- Mounts a loudspeaker and radio box behind a robot's lower arm.
- Arm side: the rear face of a hollow steel cross bar, 35 mm square with a 2.5 mm wall, 3 mm corner radii and 255 mm long between two legs. The legs' rear faces are flush with it.
- Box side: 2 mm sheet with two 6.6 mm holes, 106 mm either side of the bar's middle and on its centre line. M6 x 12 screws come from inside the box.
- Nuts and screw tips stand 3 mm out of the box's back, partly opposite a leg.
- Carries 2.5 kg, and a hand hitting a button on the box's end with about 100 N.
- Used outdoors; one per robot, 25 a year.

The box can't lie on the bar, because its fasteners would foul the leg, and the bar's thin wall is poor for M6 threads. One strip solves both.

The screws reach 10 mm past the sheet, so the strip must be thicker than that or their tips would meet the bar. I take 15 mm flat steel, tapped right through.

It is 25 mm high, which sits on the 29 mm flat between the bar's corner radii and leaves a ledge for the weld. At 236 mm long it runs 12 mm beyond each screw's axis and stops short of the legs.

Mild steel welds to the bar. Sawn flat stock needs only two tapped holes, then tumbling and the arm's paint.

CAD program (FreeCAD, mm):

```python
"""Packer."""

import FreeCAD as App
import Part
from FreeCAD import Vector

Z = Vector(0, 0, 1)
SIDES = (1, -1)
PACKER_T = 15
AUDIO_BOLT_X = 106

PACKER_HOLES = [Part.makeCylinder(6 / 2, PACKER_T, Vector(s * AUDIO_BOLT_X, 0, 0), Z) for s in SIDES]

length = 2 * AUDIO_BOLT_X + 24
width = 25
p = Part.makeBox(length, width, PACKER_T, Vector(-length / 2, -width / 2, 0))
p = p.cut(PACKER_HOLES)

result = p
Part.show(result)
```
